A robot turns a full circle, and this piece stops it mechanically just beyond, from either direction. It lies flat on the base and swings about a fixed pivot. Measured from the pivot axis:
- The robot's turning axis is 350 mm away.
- Pivot bush: 19.92 mm diameter, with 24.5 mm of height under its collar.
- Two lugs on the base stop the swing at 16 degrees each way. They bear on the piece's side from 82 to 100 mm out.
- The striker is a 34 mm pin on a 199 mm radius about the turning axis. Its end passes 8 mm above the base face, and its flange 32 mm above. It bears about 147 mm out.
- The striker must also throw the piece over when it comes from the other side.
- The rim of the turn reducer reaches 173.5 mm from the turning axis and stands 14 mm above the base face. The piece must swing clear of it.
- Drive peak: 4,900 N m, without lasting bend. In a hit at full speed the piece may bend but not snap.
- Oily shop; 400 a year.

The piece works as a lever over the lug's nose. The striker pushes square to the swung bar, on a line that passes 350 x cos 16° - 147 = 190 mm from the turning axis. That is 4,900 / 0.190 = 25.8 kN, 47 mm beyond the nose, which makes 1,213 N m. A flat bar 40 wide and 24 high has a section modulus of 24 x 40² / 6 = 6,400 mm³, so it sees 190 MPa, a little over half the yield of S355. That steel is also tough enough to bend a long way in a crash.

The bar reaches 173 mm from the pivot. Swung to 16 degrees, the middle of its end is still 190 mm from the turning axis, inside the striker's track of 182 to 216 mm. So the striker meets it and throws it over. The end's corners, rounded to 4 mm, swing widest: √(16² + 169²) + 4 = 173.8 mm from the pivot. They pass 350 - 173.8 = 176.2 mm from the turning axis and clear the reducer's rim by 2.7 mm, so the bar can't be much longer.

The 24 mm height leaves 0.5 mm under the collar and overlaps the striker by 16 mm. The eye is reamed to 20 mm, for 0.08 mm of play. Milling from flat bar needs no tooling, and zinc plating keeps rust out of the pivot.

The model, in CadQuery:

```python
"""Swing stop."""

import cadquery as cq

STOP_SIZE = (173, 40, 24)
STOP_BUSH = (20, 30, 3)

length, width, thickness = STOP_SIZE

result = (
    cq.Workplane("XY", origin=(0, -width / 2, 0))
    .box(width, length + width / 2, thickness, centered=(True, False, False))
    .edges("|Z").edges("<Y").fillet(19)
    .edges("|Z").edges(">Y").fillet(4)
    .faces(">Z").workplane(origin=(0, 0, 0))
    .hole(STOP_BUSH[0])
)
```
